This housing is the tilting part of a robot's wrist. It hangs in a fork and holds the bearing and bevel gears of the tool flange.

The origin is where the tilt axis (y) meets the flange axis (x).
- Fork: cheeks at y = ±41, throat 90 behind the origin. Beyond z = ±35 the throat slopes back, to 94 at z = ±41 and 128 at z = ±60. The housing tilts from −125° to +120°.
- A trunnion seats at y = +40 and at −40, with a 64 mm spigot and six M6 screws on a 74 mm circle, at 67.5° to 292.5° from x. On the left, three 6 mm dowels on that circle, at 90°, 180° and 270°, enter by 11 mm and carry the tilt torque.
- Flange bearing: 72 mm outside, 37 wide, its front at x = 94. A cap closes it there with four M5 at y ±25, z ±37.
- Gears: 63 mm across, put in from the right, and 66 mm, from the front.
- Torque: 400 N·m in tilt, 180 N·m at the flange. Oil inside, hosed down outside; temperature changes by 40 K.
- 1,500 a year.

Steel bearings and dowels must stay tight as the wrist warms. Ductile iron grows almost as steel does, while a 72 mm seat in aluminium would open by about 0.03 mm over 40 K. The three dowels carry 400 / 0.037 / 3 = 3.6 kN each. Over 6 × 11 mm that is 55 MPa, which iron bears without bushes.

The piece is sand-cast round one core, which leaves a room 58 mm in diameter along the tilt axis and 61 mm toward the flange. Both side bores are then machined to 64 mm and the front to 67 mm, so each gear passes its own opening.

Outside it is a disc of 172 mm, which clears the throat by 4 mm at every tilt. The nose's corner reaches 95 mm behind the origin at −125°, but there the throat slopes back and clears the nose by about 3.5 mm. Its side faces stand 1 mm off the cheeks. Ring-shaped pockets on both sides leave a web of about 12 mm and save weight. Three holes through that web hold the casting in its fixture.

The model, in build123d:

```python
"""Tilt housing."""

import math
from collections import namedtuple
from functools import cache
from build123d import *

Cut = namedtuple("Cut", "kind side level spots d depth above inner outline fine", defaults=(0, 0, 0, 0, None, 0))
Ring = namedtuple("Ring", "bore outside width")
CENTRE = [(0, 0)]


def polar(radius, angle, about=(0, 0)):
    return about[0] + radius * math.cos(math.radians(angle)), about[1] + radius * math.sin(math.radians(angle))


def circle_of(count, diameter, start=0, about=(0, 0)):
    return [polar(diameter / 2, start + 360 * k / count, about) for k in range(count)]


def grid(wide, high, about=(0, 0)):
    return [(about[0] + u * wide / 2, about[1] + v * high / 2) for u, v in ((-1, -1), (1, -1), (1, 1), (-1, 1))]


def oblong(wide, high, radius, about=(0, 0)):
    return [(*corner, radius) for corner in grid(wide, high, about)]


def inset(corners, by):
    """The corners of an anticlockwise outline, moved inward."""
    result = []
    for before, corner, after in zip(corners[-1:] + corners, corners, corners[1:] + corners[:1]):
        a, b = ((Vector(*q[:2]) - Vector(*p[:2])).normalized() for p, q in ((before, corner), (corner, after)))
        shift = Vector(0, 0, 1).cross(a + b) * (by / (1 + a.dot(b)))
        result.append((corner[0] + shift.X, corner[1] + shift.Y, *[max(r - by, 3) for r in corner[2:]]))
    return result


def stepped(start, outside, inside=()):
    """Half section (radius, place) of a turned piece. Steps are (diameter, to), cones (diameter, diameter, to)."""
    def line(steps):
        points, at = [], start
        for *sizes, to in steps:
            points += [(sizes[0] / 2, at), (sizes[-1] / 2, to)]
            at = to
        return points
    points = line(outside) + line(inside or [(0, outside[-1][-1])])[::-1]
    return [p for p, before in zip(points, points[-1:] + points) if p != before]


SHOULDER = (175, 495)  # the robot's shoulder, out from its upright axis and above the floor
ARM_LENGTH = 1095
ELBOW_OFFSET = 175
FLANGE_FACE = 135
DRAFT = 1.5
STOCK = 3  # on cast faces that are machined
LEAD = 0.5  # lead-in chamfer
DRILL_POINT, MARK_POINT, CENTRE_HOLE = 140, 118, 2.5
PITCH = {3: 0.5, 4: 0.7, 5: 0.8, 6: 1, 8: 1.25, 10: 1.5, 12: 1.75, 16: 1.5, 20: 1.5}
CLEAR = {3: 3.4, 4: 4.5, 5: 5.5, 6: 6.6, 8: 9, 10: 11, 12: 13.5}


def housed(bearing):
    """The bore that holds an outer ring tight: P7 for the large bearings, which are set by shims, and N7 for the others."""
    return bearing.outside - (0.05 if bearing.outside >= 100 else 0.02)


FLANGE_BEARING = Ring(40, 72, 37)
ELBOW_RIGHT = -120
NOSE = 335
BARREL_D = 184
TILT_HALF = 40
TILT_RIM = 38
TILT_D = 172
TILT_NOSE = 94
TRUNNION_PILOT = 64
TRUNNION_CIRCLE = 74
TRUNNION_SCREWS = circle_of(8, TRUNNION_CIRCLE, 22.5)[1:7]
CROWN_DOWEL, CROWN_DOWELS = (6, 60), circle_of(4, TRUNNION_CIRCLE)[1:]  # through the tilt gear and trunnion into the housing, they carry the tilt torque
CAP_SCREWS = grid(50, 74)
TILT_TOOLING = Cut("drill", "+Y", 8, [polar(63, angle) for angle in (105, 180, 255)], CLEAR[6], 18)  # for the fixture
TILT_CUTS = {
    "nose": Cut("face", "+X", TILT_NOSE, CENTRE, above=4, outline=oblong(90, 104, 0)),
    "flange bearing": Cut("bore", "+X", TILT_NOSE, CENTRE, housed(FLANGE_BEARING), FLANGE_BEARING.width, inner=58),
    "gear room": Cut("spot", "+X", 20, CENTRE, 67, above=TILT_NOSE - FLANGE_BEARING.width - 20, inner=58),
    "crown dowels": Cut("ream", "+Y", TILT_HALF, CROWN_DOWELS, CROWN_DOWEL[0], 12),
    "cap screws": Cut("tap", "+X", TILT_NOSE, CAP_SCREWS, 5, 12),
}
for side, sign, which in (("-Y", -1, "right"), ("+Y", 1, "left")):
    TILT_CUTS |= {
        f"{which} face": Cut("face", side, sign * TILT_HALF, CENTRE, above=STOCK, outline=oblong(190, 176, 0, (6, 0))),
        f"{which} pilot": Cut("bore", side, sign * TILT_HALF, CENTRE, TRUNNION_PILOT, TILT_HALF - 10, inner=56),
        f"{which} trunnion screws": Cut("tap", side, sign * TILT_HALF, TRUNNION_SCREWS, 6, 19),
    }


def mark(side, level, spot):
    return Cut("mark", side, level, [spot], 4, 2)


ZERO_MARKS = {
    "Base": [mark("-Y", -185.5, (0, 104))],
    "Frame": [mark("-Y", -149, (0, 182)), mark("+X", SHOULDER[0] + 185, (-28, SHOULDER[1]))],
    "Lower arm": [mark("+X", 141, (-130, 0)), mark("+Z", ARM_LENGTH + 109, (0, -190))],
    "Elbow housing": [mark("-Y", ELBOW_RIGHT - 1, (0, 134))],
    "Gear case": [mark("+Z", ELBOW_OFFSET + 85.5, (NOSE - 7, 0))],
    "Forearm": [mark("+Z", 81, (NOSE + 9, 0))],
    "Wrist fork": [mark("+Z", BARREL_D / 2 + 1, (0, -48))],
    "Tilt housing": [mark("+Z", TILT_D / 2, (0, -30))],
    "Nose cap": [mark("+Y", 53, (0, TILT_NOSE + 6))],
    "Tool flange": [mark("+Y", 63.5, (0, FLANGE_FACE - 7))],
}
ADD = Mode.ADD
CUT = Mode.SUBTRACT


def on(side, level=0, spot=(0, 0), turn=0):
    """A place on the face that looks toward `side`, with z out of that face."""
    axis = "XYZ".index(side[1])
    origin, normal = list(spot), [0, 0, 0]
    origin.insert(axis, level)
    normal[axis] = int(side[0] + "1")
    return Plane(origin, x_dir=(0, 1, 0) if axis == 0 else (1, 0, 0), z_dir=normal).location * Rot(0, 0, turn)


def outline(corners):
    """A sketch through corners (u, v) or (u, v, radius)."""
    with BuildSketch() as sketch:
        Polygon(*[corner[:2] for corner in corners], align=None)
        for u, v, *radius in corners:
            if radius and radius[0]:
                fillet(sketch.vertices().sort_by_distance((u, v, 0))[0], radius[0])
    return sketch.face()


def disc(diameter, about=(0, 0)):
    return Face(Wire.make_circle(diameter / 2, Plane((*about, 0))))


def across(axis, level):
    return on({"X": "+X", "Y": "-Y", "Z": "+Z"}[axis], level)


def prism(sketch, axis, start, end, mode=ADD):
    return extrude(across(axis, start) * sketch, end - start, dir=[axis == name for name in "XYZ"], mode=mode)


def drafted(sketch, axis, parting, *ends, edge=0, taper=DRAFT, mode=ADD):
    """A sketch drawn from the parting to each end with draft, its far edge rounded."""
    halves = []
    for end in ends:
        half = Solid.extrude_taper(sketch, (0, 0, abs(end - parting)), taper)
        if edge:
            half = half.fillet(edge, half.faces().sort_by(Axis.Z)[-1].edges())
        halves.append(across(axis, parting) * (half if (end > parting) != (axis == "Y") else half.mirror(Plane.XY)))
    add(halves[0].fuse(*halves[1:]) if halves[1:] else halves[0], mode=mode)


def revolved(profile, at=Location(), mode=ADD):
    section = Face(Wire.make_polygon([(r, 0, z) for r, z in profile]))
    add(at * Solid.revolve(section, 360, Axis.Z), mode=mode)


def pitch_of(cut):
    return cut.fine or PITCH.get(cut.d)


def drilled(cut):
    """Diameter and full-diameter depth of the drill for a hole, a thread or a reamed hole."""
    if cut.kind == "tap":
        return round(cut.d - pitch_of(cut), 2), cut.depth + 2 * pitch_of(cut)
    return (cut.d - 0.2, cut.depth + 0.6) if cut.kind == "ream" else (cut.d, cut.depth)


def machine(*cuts, faces=()):
    """Faces, bores, pockets, holes and threads; with `faces`, the same on each of these slanting places."""
    chips = []
    for cut in cuts:
        axis, out, r = cut.side[1], int(cut.side[0] + "1"), cut.d / 2
        if cut.outline:
            shape = outline(inset(cut.outline, -r)).cut(outline(inset(cut.outline, r))).face() if cut.kind == "groove" else outline(cut.outline)
            chips += [prism(Pos(*spot) * shape, axis, cut.level - out * cut.depth, cut.level + out * (cut.above + 1), Mode.PRIVATE).solid() for spot in cut.spots]
            continue
        if cut.kind == "spot":
            profile = [(0, 0), (r, 0), (r, cut.above + 1), (0, cut.above + 1)]
        elif cut.kind == "groove":
            profile = stepped(-cut.depth, [(cut.inner + 2 * cut.d, 0)], [(cut.inner, 0)])
        elif cut.kind == "centre":
            profile = [(0, -CENTRE_HOLE), (CENTRE_HOLE * math.tan(math.pi / 6), 0), (0, 0)]
        elif cut.kind == "bore":
            profile = [(0, -cut.depth), (r, -cut.depth), (r, -LEAD), (r + LEAD, 0), (0, 0)]
        else:
            drill, deep = drilled(cut)
            point = drill / 2 / math.tan(math.radians((MARK_POINT if cut.kind == "mark" else DRILL_POINT) / 2))
            profile = [(0, -deep - point), (drill / 2, -deep)] + [(drill / 2, -cut.depth), (r, -cut.depth)] * (drill < cut.d) + [(r, 0), (0, 0)]
        tool = Solid.revolve(Face(Wire.make_polygon([(x, 0, z) for x, z in profile])), 360, Axis.Z)
        chips += [on(cut.side, cut.level, spot) * tool for spot in cut.spots]
    if chips:
        add([face * chip for face in faces for chip in chips] or chips, mode=CUT)


@cache
def tilt_skin():
    side = TILT_HALF + STOCK
    with BuildPart() as pockets:
        for way in ("-Y", "+Y"):
            revolved([(52, 6), (74, 6), (77, side), (49, side)], on(way))
        drafted(outline(oblong(100, 104, 0, (62, 0))), "Y", 0, -side, side, mode=CUT)
    with BuildPart() as skin:
        drafted(disc(TILT_D), "Y", 0, -TILT_RIM, TILT_RIM, edge=3)
        drafted(disc(108), "Y", 0, -side, side)
        for high, half in ((100, TILT_RIM), (82, side)):
            drafted(outline(oblong(TILT_NOSE + 4, high, 4, (TILT_NOSE / 2 + 2, 0))), "Y", 0, -half, half)
        add(pockets.part, mode=CUT)
    return skin.part


@cache
def tilt_room():
    with BuildPart() as room:
        prism(disc(58), "Y", -TILT_HALF - STOCK, TILT_HALF + STOCK)
        revolved(stepped(0, [(50, 61, 20), (61, TILT_NOSE + 30)]), on("+X"))
    return room.part


skin = tilt_skin()
room = tilt_room()
cuts = TILT_CUTS | {"tooling": TILT_TOOLING}
marks = ZERO_MARKS["Tilt housing"]

with BuildPart() as part:
    add(skin)
    add(room, mode=CUT)
    machine(*cuts.values(), *marks)

result = part.part
```
